This gear takes the engine's power into the transmission of a small field machine. It also couples a second shaft that drives a pump and the reverse gear.

- Datum is the shoulder of the engine's shaft. The shaft is 18 mm across and enters for 22 mm, with a 6 mm key.
- From the far end, a stub of 18 mm with a 6 mm key enters for 17 mm. Its shoulder lies 39.7 mm from the datum.
- It drives a gear of 72 teeth, module 1.5 and 8 mm width, at 72 mm between centres. In mesh that gear lies 22.7 to 30.7 mm from the datum. It slides along toward the far end, out of mesh and back, and its tips reach to 16.5 mm from this part's axis.
- 11.7 N m at 1,800 rpm, in splash oil.
- 300 a year.

Centre distance and module leave 24 teeth. The torque puts 11.7 / 0.018 = 650 N on a tooth 8 mm wide, about 160 MPa at its root, and the teeth also take knocks when the gear slides in. That calls for 16MnCr5, turned, broached and hobbed, then case-hardened.

- **Teeth:** both ends have a 1 mm chamfer at 45 degrees, to lead the sliding gear in.
- **Hub:** 30 mm across. It clears the sliding gear's tips by 1.5 mm and leaves 3.2 mm over the keyway. It is also smaller than the tooth roots, so the hob runs out freely.
- **Bore:** one bore of 17.98 mm runs right through and is ground after hardening. Both shafts press into it and so share one axis.
- **Keyway:** one broached keyway serves both keys.
- **Length:** 39.7 mm leaves 0.7 mm between the two shaft ends.

CAD program (CadQuery, mm):

```python
"""Input pinion. Its z runs from the shoulder of the engine's shaft to the far end, where the second shaft's stub goes in."""

from math import acos, cos, degrees, pi, radians, sin, tan
import cadquery as cq


def polar(r, angle, about=(0, 0)):
    return (about[0] + r * cos(radians(angle)), about[1] + r * sin(radians(angle)))


TIGHT = 0.02
KEY = 6
KEY_TOP = 2.8
FINE = 1.5
BACKLASH = 0.12
Z_INPUT = 24
SPLIT_Y = -100
GEAR_ROOM = 30
LEFT_BEARING_Y = SPLIT_Y - GEAR_ROOM
CLIP_GROOVE = (19, 1.3)
ENGINE_SHAFT = 18
SHIFT_W = 8
SHIFT_STEP = 9
REVERSE_Y = LEFT_BEARING_Y + CLIP_GROOVE[1]
FORWARD_Y = REVERSE_Y + 2 * SHIFT_STEP
INPUT_HUB = 30
INPUT_HUB_Y = -80


def gear(module, teeth, z, width):
    """Involute flanks, tips and roots of the teeth; tooth 0 lies on the x axis."""
    pitch = module * teeth / 2
    base, tip, root = pitch * cos(radians(20)), pitch + module, pitch - 1.25 * module
    involute = lambda r: tan(acos(base / r)) - acos(base / r)
    half = lambda r: degrees((pi * module - 2 * BACKLASH) / 4 / pitch + involute(pitch) - involute(max(r, base)))
    low = max(base, root + 0.3 * module)
    mid = (low + tip) / 2
    foot = half(low) + degrees(0.16 * module / root)
    profile = cq.Workplane("XY", origin=(0, 0, z)).moveTo(*polar(root, -foot))
    for k in range(teeth):
        a = 360 * k / teeth
        profile = (
            profile.lineTo(*polar(low, a - half(low)))
            .threePointArc(polar(mid, a - half(mid)), polar(tip, a - half(tip)))
            .threePointArc(polar(tip, a), polar(tip, a + half(tip)))
            .threePointArc(polar(mid, a + half(mid)), polar(low, a + half(low)))
            .lineTo(*polar(root, a + foot))
            .threePointArc(polar(root, a + 180 / teeth), polar(root, a + 360 / teeth - foot))
        )
    return profile.close().extrude(width)


def shifted_teeth(teeth, z):
    """Teeth that slide into mesh; their ends are chamfered."""
    tip = FINE * (teeth / 2 + 1)
    p = gear(FINE, teeth, z, SHIFT_W)
    for face, way in ((z, 1), (z + SHIFT_W, -1)):
        p = p.cut(
            cq.Workplane("XZ")
            .polyline([(tip - 1, face), (tip + 1, face), (tip + 1, face + 2 * way)])
            .close()
            .revolve(360, (0, 0, 0), (0, 1, 0))
        )
    return p


length = INPUT_HUB_Y - FORWARD_Y + SHIFT_STEP
teeth = shifted_teeth(Z_INPUT, INPUT_HUB_Y - FORWARD_Y - SHIFT_W)
hub = cq.Workplane("XY").circle(INPUT_HUB / 2).extrude(length)
bore = cq.Workplane("XY").circle((ENGINE_SHAFT - TIGHT) / 2).extrude(length)
keyway = cq.Workplane("XY").box(ENGINE_SHAFT / 2 + KEY_TOP, KEY, length, centered=(False, True, False))

result = teeth.union(hub).cut(bore).cut(keyway)
```
